200 a year: the upright stem about which a forearm cradle turns freely. Heights are from the axis of the level tube that carries it.

The tube ends in a spigot 9.97 in diameter, which reaches 13 mm into the stem and has a 4 mm upright cross hole on the stem's axis. A 4 x 18 pin comes from below to lock it.

The cradle's hub runs on two 608 bearings (bore 8, inner ring 12.5 outside) with a loose spacer between them. The lower bearing starts at 19, and the stack is 34 high. A standard 8 x 0.8 shaft circlip must keep it on. The hub's underside is also at 19 and must turn clear. A cover closes the space at 57.

A lean on the cradle brings 150 N down and 7 N m of bending.

The 8 mm bearing bore decides the strength. Just above the shoulder the journal carries the whole moment: 7000 / 50 = 140 MPa, against a yield of about 240 for 303 stainless. The material also stands alcohol disinfectant, so it can stay bare and polished. Chlorine bleach pits 303 and must be kept off it.

The stem is turned in one piece. Its 15 mm foot has a 10 mm cross bore for the spigot and a 4 mm hole from below for the pin. The foot ends at 14, which leaves 5 mm under the turning hub. From there a 12 mm neck rises to 19 and carries the lower inner ring without touching the shield.

The journal is 7.99, so the bearings slide on by hand. The circlip's groove is 7.6 in diameter and leaves the stack 0.1 mm of play. The tip ends at 55.6, below the cover.

The part in CadQuery (millimetres):

```python
"""Cuff stem."""

import cadquery as cq

LEAD = 0.5  # lead-in of the journal's tip
JOURNAL_SLIP = 0.01
SPIGOT_D = 10
STEM_FOOT, STEM_BOTTOM, STEM_STEP, STEM_NECK = 15, -9, 14, 12
CUFF_BEARING = 8, 22, 7, 12.5
CUFF_JOURNAL = CUFF_BEARING[0] - JOURNAL_SLIP
CUP_Z = 19
CUP_L = 38
CUP_RECESS = 4
CUP_TOP = CUP_Z + CUP_L
CIRCLIP_GROOVE, CIRCLIP_T, CIRCLIP_SLOT, STEM_TIP, STEM_PLAY = 7.6, 0.8, 0.9, 2.5, 0.1  # DIN 471
CIRCLIP_Z = CUP_TOP - CUP_RECESS + STEM_PLAY

STEM_TOP = CIRCLIP_Z + STEM_TIP
STEM_PIN_L = 18

foot, neck, r, groove = STEM_FOOT / 2, STEM_NECK / 2, CUFF_JOURNAL / 2, CIRCLIP_GROOVE / 2
clip = CIRCLIP_Z + CIRCLIP_T
stem = (
    cq.Workplane("XZ")
    .polyline([(0, STEM_BOTTOM), (foot - 1, STEM_BOTTOM), (foot, STEM_BOTTOM + 1), (foot, STEM_STEP - 1), (foot - 1, STEM_STEP), (neck, STEM_STEP), (neck, CUP_Z), (r, CUP_Z),
               (r, clip - CIRCLIP_SLOT), (groove, clip - CIRCLIP_SLOT), (groove, clip), (r, clip), (r, STEM_TOP - LEAD), (r - LEAD, STEM_TOP), (0, STEM_TOP)])
    .close()
    .revolve(360, (0, 0, 0), (0, 1, 0))
)
spigot_hole = cq.Workplane("YZ").circle(SPIGOT_D / 2).extrude(STEM_FOOT, both=True)
pin_hole = cq.Workplane("XY", origin=(0, 0, STEM_BOTTOM)).circle(2).extrude(STEM_PIN_L + 1)

result = stem.cut(spigot_hole).cut(pin_hole)
```
